A spring contact is wanted for a mains connector: 20 A, with blades at up to 90 °C. Depths are from the connector's face, on the blade's axis.

The blade is 2 mm thick, 5 or 6 mm wide, and reaches 15.5 or 18.5 mm deep. It comes through a slot that ends at 3 mm deep, 2.5 mm high. Three contacts together must hold 10 N and release below 60 N.

The plastic cavity is open at 32 mm, where it measures 11.1 x 6.1 mm, and narrows forward by 0.5° a side. Two ribs, 1.6 mm high, leave 8.3 mm between them; their rear faces at 19.8 mm must stop the contact coming forward. A cover's peg closes the cavity from 30 mm back. Keep live metal at least 4 mm behind the face.

The conductor, 3.3 mm² stranded, lies 3.45 mm to one side of the axis; its insulation starts at 30.5 mm. 150,000 a year.

Heat rules out brass, which loses its spring force. I use hard phosphor bronze, 0.8 mm, stamped, folded and nickel-plated.

A box of 10.6 x 5.6 mm, from 20 to 24 mm deep, bears on the ribs with 0.2 mm of play. Leaves 5.8 mm wide run forward from it in 1.8 mm radii; the upper one is split by the box's seam. They slope inward by 8.4° to a free gap of 0.9 mm, so the blade bends each side by 0.55 mm. I estimate 13 N a side. At a friction of 0.2 to 0.45, three contacts hold 16 to 35 N. Peak stress, about 0.84 of yield by estimate, needs a test after hot ageing.

The lips flare to 2.5 mm to catch the blade and start 4.6 mm behind the face. As stamped, folds have an inside radius of 1.6 mm; the tighter closed crimp needs a crack check. The crimp squeezes the strands by 18% and ends at 29.5 mm.

CAD program (FreeCAD, mm):

```python
"""Socket contact."""

from math import cos, radians, sin, sqrt, tan

import FreeCAD as App
import Part
from FreeCAD import Vector

STRIP = 0.8
CRIMP_R = 1.1
WALL = 0.9
NOTCH_L = 1.5
BARREL_L = 4
CRIMP_W = 2 * CRIMP_R + STRIP
LOBE_R, CURL = 0.4, 0.4  # B crimp, 4.6 wide and 3.1 high: the arms meet, curl into the strands and squeeze them by 18%
BOX_Y, BOX_END, FOLD_R, ROOT_R, SEAM = 20, 24, 2 * STRIP, 1.8, 0.3
LEAF_W, LEAF_ROOT, LEAF_L, LEAF_ANGLE, LIP_L, LIP_ANGLE = 5.8, 17.5, 11, 8.4, 2, 24  # a 2 mm blade bends each side by 0.55, with 13 N
BOX_W, BOX_H = LEAF_W + 2 * (FOLD_R + STRIP), 2 * FOLD_R + 3 * STRIP
FLOOR_X = STRIP - BOX_W / 2  # the inside of a tail's back
CONN_CRIMP_Y = BOX_END + NOTCH_L


def arc(y, *points):
    """An arc through three (x, z) points, square to an end's axis."""
    return Part.Arc(*[Vector(x, y, z) for x, z in points]).toShape()


def lines(y, *points):
    """The straight edges between (x, z) points, square to an end's axis."""
    return Part.makePolygon([Vector(x, y, z) for x, z in points]).Edges


def back(x, y, radius, side=1):
    """Two folds and the flat between them, from the top (side 1) or the bottom (side -1)."""
    flat = side * STRIP / 2
    reach = side * radius
    mid = radius * sqrt(0.5)
    return [
        arc(y, (x, flat + reach), (x - mid, flat + side * mid), (x - radius, flat)),
        *lines(y, (x - radius, flat), (x - radius, -flat)),
        arc(y, (x - radius, -flat), (x - mid, -flat - side * mid), (x, -flat - reach)),
    ]


def channel(y, radius):
    """The outline of a tail's open U, with folds of this inner radius."""
    outer = radius + STRIP
    x = FLOOR_X + radius
    tip = x + WALL
    inner_z, outer_z = radius + STRIP / 2, outer + STRIP / 2
    return Part.Wire(
        lines(y, (tip, inner_z), (x, inner_z))
        + back(x, y, radius)
        + lines(y, (x, -inner_z), (tip, -inner_z), (tip, -outer_z), (x, -outer_z))
        + back(x, y, outer, -1)
        + lines(y, (x, outer_z), (tip, outer_z), (tip, inner_z))
    )


def crimped(y):
    """The closed barrel, around the B of the squeezed strands."""
    x = FLOOR_X + CRIMP_R
    lobe_z = CRIMP_W / 2 - LOBE_R
    outer, lobe = CRIMP_R + STRIP, LOBE_R + STRIP
    meet = x + sqrt(lobe**2 - lobe_z**2)  # where the arms meet
    outside = Part.Wire(
        [arc(y, (meet, 0), (x + lobe, lobe_z), (x, lobe_z + lobe))]
        + back(x, y, outer)
        + [arc(y, (x, -lobe_z - lobe), (x + lobe, -lobe_z), (meet, 0))]
    )
    strands = Part.Wire(
        lines(
            y,
            (x, LOBE_R - lobe_z),
            (x - CURL, LOBE_R - lobe_z),
            (x - CURL, lobe_z - LOBE_R),
            (x, lobe_z - LOBE_R),
        )
        + [arc(y, (x, lobe_z - LOBE_R), (x + LOBE_R, lobe_z), (x, lobe_z + LOBE_R))]
        + back(x, y, CRIMP_R)
        + [arc(y, (x, -lobe_z - LOBE_R), (x + LOBE_R, -lobe_z), (x, LOBE_R - lobe_z))]
    )
    length = Vector(0, BARREL_L, 0)
    return Part.Face(outside).extrude(length).cut(Part.Face(strands).extrude(length))


def tail(crimp):
    """A notch and two crimp arms, closed on the conductor."""
    notch = Part.makeLoft([channel(crimp - NOTCH_L, FOLD_R), channel(crimp, CRIMP_R)], True)
    return crimped(crimp).fuse(notch)


def leaf_side(offset):
    """The corners of a leaf's side view, this far outside its middle line."""
    a, b = radians(LEAF_ANGLE), radians(LIP_ANGLE)
    root_z = (BOX_H - STRIP) / 2
    crown_y, crown_z = LEAF_ROOT - LEAF_L * cos(a), root_z - LEAF_L * sin(a)
    lip_y, lip_z = crown_y - LIP_L * cos(b), crown_z + LIP_L * sin(b)
    miter = offset / cos((a + b) / 2)
    return [
        (BOX_END, root_z + offset),
        (LEAF_ROOT - offset * tan(a / 2), root_z + offset),
        (crown_y - miter * sin((a - b) / 2), crown_z + miter * cos((a - b) / 2)),
        (lip_y + offset * sin(b), lip_z + offset * cos(b)),
    ]


def bend(shape, point):
    """The edge across the leaf at this corner of its side view."""
    corner = Vector(0, *point)
    return min(shape.Edges, key=lambda e: e.CenterOfMass.distanceToPoint(corner))


def rounded(box, axis, radius):
    """The box, with its edges along this axis rounded."""
    edges = [e for e in box.Edges if abs(e.tangentAt(e.FirstParameter).dot(axis)) > 0.99]
    return box.makeFillet(radius, edges)


box_l = BOX_END - BOX_Y + ROOT_R
contact = rounded(
    Part.makeBox(BOX_W, box_l, BOX_H, Vector(-BOX_W / 2, BOX_END - box_l, -BOX_H / 2)),
    Vector(0, 1, 0),
    FOLD_R + STRIP,
)
inside = rounded(
    Part.makeBox(
        BOX_W - 2 * STRIP,
        box_l,
        BOX_H - 2 * STRIP,
        Vector(STRIP - BOX_W / 2, BOX_END - box_l, STRIP - BOX_H / 2),
    ),
    Vector(0, 1, 0),
    FOLD_R,
)
contact = contact.cut(inside)
# the leaves run out of the box in large radii
for x in (LEAF_W / 2, -LEAF_W / 2 - BOX_W):
    root = Part.makeBox(BOX_W, BOX_W, 2 * BOX_H, Vector(x, BOX_Y - BOX_W, -BOX_H))
    contact = contact.cut(rounded(root, Vector(0, 0, 1), ROOT_R))

outer, inner = leaf_side(STRIP / 2), leaf_side(-STRIP / 2)
corners = [Vector(-LEAF_W / 2, y, z) for y, z in outer + inner[::-1]]
leaf = Part.Face(Part.makePolygon(corners + corners[:1])).extrude(Vector(LEAF_W, 0, 0))
leaf = leaf.makeFillet(FOLD_R + STRIP, [bend(leaf, outer[1]), bend(leaf, inner[2])])
leaf = leaf.makeFillet(FOLD_R, [bend(leaf, inner[1]), bend(leaf, outer[2])])
contact = contact.fuse(leaf).fuse(leaf.mirror(Vector(0, 0, 0), Vector(0, 0, 1)))

seam = Part.makeBox(SEAM, BOX_END, BOX_H, Vector(-SEAM / 2, 0, 0))
contact = contact.cut(seam).fuse(tail(CONN_CRIMP_Y))

result = contact.removeSplitter()
Part.show(result)
```
